- Job: playing surface of a ukulele. It stops the strings at semitones and closes the open front of a hollow neck.
- Datum: start of the open strings; x toward the bridge, heights from the neck's face.
- Strings: nylon, 0.65, 0.9, 0.75 and 0.6 mm, 28 mm across the outer two. Scale 346 mm; saddle crown at x = 348, 10 mm high.
- Neck: 35 mm wide at x = 0, 43 mm at x = 173, where the body's top continues level. The sound hole's brace starts at x = 210.
- Notches in the neck: 2.6 mm wide, 3 mm deep, at x = 8 and 128.
- Head: falls back 10° from x = -6. A seat there is 27 mm wide, 2.5 mm deep and 23 mm long, under a veneer. The strings leave about 9° downward.
- At least 12 semitones; no open string may touch a fret.
- 50,000 a year.

Setting separate frets in 50,000 boards is slow work. Board, frets and nut are therefore one ABS moulding, 5 mm thick and cored from below to a 3 mm skin with 1.25 mm ribs.

The frets stand 1 mm high, and there are 15 of them. A zero fret of 1.1 mm starts the strings. From there they rise 3.9 mm over 348 mm, so they clear fret 1 by 0.32 mm and fret 12 by 2.0 mm. The nut behind only spaces them: its slots match each gauge, flare upward and are deep enough to leave air below.

A tongue 22 mm long fills the seat on the head, so the neck's box stays closed past the nut. Its step places the frets lengthwise, and two 2.5 mm pegs centre the board. The far end runs 34 mm onto the body's top, for a longer glue joint. Fret ends are bevelled for the hand, and shallow dots mark frets 5, 7, 10 and 12.

The model, in CadQuery:

```python
"""Fretboard. Board, frets, nut and tongue in one moulding, cored from below. Two pegs centre it on the neck.

X = 0 is where neck and body meet, 173 mm from the start of the open strings toward the bridge.
"""

from math import radians, tan
import cadquery as cq

SCALE = 346
ZERO_FRET = -SCALE / 2
GAUGES = (0.65, 0.9, 0.75, 0.6)  # nylon: G, C, E, A
NUT_SPREAD = 28
WALL, RIB, ROOT_R = 2.5, 1.25, 0.7
DRAFT = 1.5
PIN_DRAFT = 0.6
NUT_WIDTH, HEEL_WIDTH = 35, 43
NUT_X = ZERO_FRET - 6  # back of the nut, where the head breaks away
CROSS_RIBS = range(-165, -30, 30)
HEAD_ANGLE = 10
FRETS, MARKERS, MARKER_D, MARKER_DEPTH = 15, (5, 7, 10, 12), 5, 0.3
BOARD_END, BOARD_THICK, BOARD_SKIN, POCKET_CORNER = 34, 5, 3, 1
FRET_R, ZERO_FRET_R = 1, 1.1
NUT_LENGTH, NUT_HEIGHT, SLOT_FLARE = 4, 7.5, 8
TONGUE_LENGTH, TONGUE_WIDTH = 22, 27
PEG_XS = (CROSS_RIBS[0], CROSS_RIBS[-1])
PEG_D = 2.5
PEG_LENGTH = 2
FAR = 600  # longer than the instrument
HEAD = cq.Location((NUT_X, 0, 0), (0, HEAD_ANGLE, 0))  # Z from the head's face to its back


def fret_x(n):
    return ZERO_FRET + SCALE * (1 - 2 ** (-n / 12))


def neck_half(x):
    return (HEEL_WIDTH + (NUT_WIDTH - HEEL_WIDTH) * x / ZERO_FRET) / 2


def string_ys(spread):
    return [spread * (n - 1.5) / 3 for n in range(4)]


def pin(d, depth):
    """A drafted pin that narrows downward from Z = 0."""
    tip_r = d / 2 - depth * tan(radians(PIN_DRAFT))
    return cq.Workplane(obj=cq.Solid.makeCone(d / 2, tip_r, depth, cq.Vector(0, 0, 0), cq.Vector(0, 0, -1)))


def tongue_seat():
    """The fretboard runs on under the veneer as a tongue, which closes the neck's box past the nut."""
    reach = cq.Workplane("XY", origin=(NUT_X - TONGUE_LENGTH, 0, 0)).box(
        TONGUE_LENGTH + WALL, FAR, FAR, centered=(False, True, True)
    )
    return (
        cq.Workplane(cq.Plane(HEAD))
        .rect(2 * (TONGUE_LENGTH + 1), TONGUE_WIDTH)
        .extrude(WALL, taper=DRAFT)
        .intersect(reach)
    )


def board_outline(inset=0):
    half = [(x, neck_half(x) - inset) for x in (NUT_X + inset, BOARD_END - inset)]
    corners = [(x, -y) for x, y in half] + half[::-1]
    return cq.Sketch().polygon(corners + corners[:1])


pockets = (
    board_outline(WALL)
    .rect(FAR, RIB, mode="s")
    .push([(x, 0) for x in range(CROSS_RIBS.start, BOARD_END, CROSS_RIBS.step)])
    .rect(RIB, HEEL_WIDTH, mode="s")
    .reset()
    .vertices()
    .fillet(POCKET_CORNER)
    .reset()
)
coring = (
    cq.Workplane("XY")
    .placeSketch(pockets)
    .extrude(BOARD_THICK - BOARD_SKIN, taper=DRAFT)
    .faces(">Z")
    .edges()
    .fillet(ROOT_R)
)

nut_front = NUT_X + NUT_LENGTH
lean = tan(radians(DRAFT))
board = (
    cq.Workplane("XZ")
    .polyline(
        [
            (NUT_X, 0),
            (BOARD_END, 0),
            (BOARD_END, BOARD_THICK),
            (nut_front - BOARD_THICK * lean, BOARD_THICK),
            (nut_front - NUT_HEIGHT * lean, NUT_HEIGHT),
            (NUT_X, NUT_HEIGHT),
        ]
    )
    .close()
    .extrude(HEEL_WIDTH, both=True)
    .faces(">Z")
    .edges("|Y")
    .fillet(FRET_R)
)
frets = (
    cq.Workplane("XZ")
    .pushPoints([(fret_x(n), BOARD_THICK) for n in range(1, FRETS + 1)])
    .circle(FRET_R)
    .extrude(HEEL_WIDTH, both=True)
)
zero_fret = (
    cq.Workplane("XZ")
    .center(ZERO_FRET, BOARD_THICK)
    .circle(ZERO_FRET_R)
    .extrude(HEEL_WIDTH, both=True)
)
board = (
    board.union(frets)
    .union(zero_fret)
    .intersect(cq.Workplane("XY").placeSketch(board_outline()).extrude(NUT_HEIGHT + 1, taper=DRAFT))
)

for side in (1, -1):  # fret ends are bevelled for the hand
    ends = [cq.Vector(x, side * neck_half(x), BOARD_THICK + FRET_R) for x in (NUT_X + NUT_LENGTH, BOARD_END)]
    bevel = (
        cq.Workplane(cq.Plane(origin=ends[0], xDir=cq.Vector(0, 0, 1), normal=ends[1] - ends[0]))
        .polygon(4, 2 * FRET_R)
        .extrude(BOARD_END - NUT_X)
    )
    board = board.cut(bevel)

board = board.cut(coring).union(tongue_seat().rotate((0, 0, 0), (1, 0, 0), 180))
for x in PEG_XS:
    board = board.union(pin(PEG_D, PEG_LENGTH).translate((x, 0, 0)))

flare = (NUT_HEIGHT - BOARD_THICK) * tan(radians(SLOT_FLARE))
for y, gauge in zip(string_ys(NUT_SPREAD), GAUGES):  # each slot of the nut is as wide at its floor as its string
    slot = (
        cq.Workplane("YZ", origin=(NUT_X, 0, 0))
        .polyline(
            [
                (y - gauge / 2, BOARD_THICK),
                (y + gauge / 2, BOARD_THICK),
                (y + gauge / 2 + flare, NUT_HEIGHT),
                (y - gauge / 2 - flare, NUT_HEIGHT),
            ]
        )
        .close()
        .extrude(NUT_LENGTH, both=True)
    )
    board = board.cut(slot)

markers = (
    cq.Workplane("XY", origin=(0, 0, BOARD_THICK))
    .pushPoints([((fret_x(n - 1) + fret_x(n)) / 2, 0) for n in MARKERS])
    .circle(MARKER_D / 2)
    .extrude(-MARKER_DEPTH)
)
board = board.cut(markers)

result = board
```
